- Drives the rod of a double-acting air cylinder, and starts an air cushion at each end.
- Bore 50.05 mm; 26.5 mm between the two stop faces. Cap pads meet them between radii 18.5 and 23.
- Carries two lip seals, 50 x 42 x 4, and a split guide ring, 46.9 inside, 49.9 outside, 7.8 wide.
- Each cap has a cushion seal for a 27 mm spigot, its lip 1.1 mm beyond the stop plane. Throttling must start about 20 mm before the stop. Room beyond that plane: 24.5 mm.
- Rod: 17.94 mm pilot, 14 long, then 20 mm; O-ring for an 18 bore. It is held by an M10 x 25 screw with a 16 mm head on 3.5 mm of washers.
- 1,963 N of thrust; cushion pulses estimated at up to 23 bar.
- 20,000 a year.

Body and both cushion spigots are one A380 die casting, turned in two chuckings. Cut from 50 mm bar, most of the metal would become chips.

- Each spigot is 27 mm across and 21 long, so it meets the lip 19.9 mm before the stop. A 7 mm nose tapers to 25 and closes the flow gradually.
- The front spigot is bored 20.4 to pass the rod. The rear one holds a 20 mm well for the screw, so nothing sticks out.
- Between them, a 7 mm web takes the rod's thrust and the screw's clamp. An 18 mm bore centres the rod and seals on its O-ring.
- Lands of 49.6 mm stand about 0.2 mm from the bore: close enough to back the seals in a pulse, yet clear of it while the guide ring carries.
- An 11 mm deep ring is cored from each face, crossed by four ribs, to thin the casting.

CAD program (CadQuery, mm):

```python
"""Piston."""

import math
import cadquery as cq

BORE = 50
BREAK = 0.3
LEAD_IN = 20  # degrees, where the rod's O-ring is pushed into its bore
CORE_FILLET = 0.6
PISTON_L = 26.5
FLANGE_D, FLANGE_L = 47, 3
LAND_D = BORE - 0.4  # so close behind the seals that the cushion's pulses don't extrude their heels
PISTON_SEAL_ID = 42
PISTON_GROOVE_W = 4.25
WEAR_T = 1.5
WEAR_W = 7.8
WEAR_RUN = 0.15
WEAR_PLAY = 0.2
SPEAR_D, SPEAR_L = 27, 21  # the cushion spigots: each nose throttles from 20 before the end, and seals for the last 16
NOSE_D, NOSE_L, NOSE_R = 25, 7, 1
RECESS_ID, RECESS_OD, RECESS_DRAFT = 29, 36.5, 2.5
RECESS_DEPTH = 11
RIBS = 4
RIB_W = 1.5
RIB_FILLET = 1.2
SCREW_WELL_D = 20
SCREW_WELL_DEPTH, SCREW_WELL_DRAFT = 29, 1.5
WEB_T, WEB_HOLE = 7, 11
ROD_WELL_D = 20.4
PILOT_BORE = 18
PILOT_BORE_L = 13
BARREL_BORE = BORE + 0.05  # as honed; 50 H9 once it is anodised


def tan(degrees):
    return math.tan(math.radians(degrees))


WEAR_ID = BARREL_BORE - WEAR_RUN - 2 * WEAR_T
WEAR_GROOVE_W = WEAR_W + 2 * WEAR_PLAY
WEB_Z = SCREW_WELL_DEPTH - SPEAR_L
SCREW_WELL_FLOOR_D = SCREW_WELL_D - 2 * SCREW_WELL_DEPTH * tan(SCREW_WELL_DRAFT)
ROD_SEAT_Z = WEB_Z + WEB_T
PILOT_BORE_Z = ROD_SEAT_Z + PILOT_BORE_L
ROD_WELL_Z = PILOT_BORE_Z + (ROD_WELL_D - PILOT_BORE) / 2 / tan(LEAD_IN)


def half_section(points):
    """The outline (diameter, z) of a round piece or bore, on one side of the z axis."""
    return cq.Workplane("XZ").polyline([(d / 2, z) for d, z in points]).close()


def piston_recesses():
    """The cored ring in each face of the piston, parted by thin ribs."""
    ring = cq.Sketch().circle(RECESS_OD / 2).circle(RECESS_ID / 2, mode="s")
    for i in range(RIBS // 2):
        ring = ring.rect(BORE, RIB_W, angle=i * 360 / RIBS, mode="s")
    ring = ring.reset().vertices().fillet(RIB_FILLET).reset()
    return (
        cq.Workplane("XY")
        .placeSketch(ring)
        .extrude(RECESS_DEPTH, taper=RECESS_DRAFT)
        .faces(">Z")
        .edges()
        .fillet(CORE_FILLET)
        .mirror("XY", (0, 0, PISTON_L / 2), union=True)
    )


tip = PISTON_L + SPEAR_L
piston = (
    half_section([
        (0, -SPEAR_L), (NOSE_D, -SPEAR_L), (SPEAR_D, NOSE_L - SPEAR_L), (SPEAR_D, 0),
        (FLANGE_D - 2 * BREAK, 0), (FLANGE_D, BREAK), (FLANGE_D, FLANGE_L),
        (PISTON_SEAL_ID, FLANGE_L), (PISTON_SEAL_ID, FLANGE_L + PISTON_GROOVE_W), (LAND_D, FLANGE_L + PISTON_GROOVE_W),
        (LAND_D, (PISTON_L - WEAR_GROOVE_W) / 2), (WEAR_ID, (PISTON_L - WEAR_GROOVE_W) / 2), (WEAR_ID, PISTON_L / 2), (0, PISTON_L / 2)])
    .revolve()
    .faces("<Z")
    .edges()
    .fillet(NOSE_R)
    .mirror("XY", (0, 0, PISTON_L / 2), union=True)
    .cut(piston_recesses())
)

screw_well = (
    half_section([(0, -SPEAR_L), (SCREW_WELL_D, -SPEAR_L), (SCREW_WELL_FLOOR_D, WEB_Z), (0, WEB_Z)])
    .revolve()
    .faces(">Z")
    .edges()
    .fillet(CORE_FILLET)
)
rod_well = half_section([
    (0, tip), (ROD_WELL_D + 2 * BREAK, tip), (ROD_WELL_D, tip - BREAK),
    (ROD_WELL_D, ROD_WELL_Z), (PILOT_BORE, PILOT_BORE_Z),
    (PILOT_BORE, ROD_SEAT_Z), (0, ROD_SEAT_Z)]).revolve()

piston = (
    piston.cut(screw_well)
    .faces("<Z")
    .edges(cq.selectors.RadiusNthSelector(0))
    .chamfer(BREAK)
    .cut(rod_well)
    .cut(cq.Workplane("XY").circle(WEB_HOLE / 2).extrude(tip))
)

result = piston
```
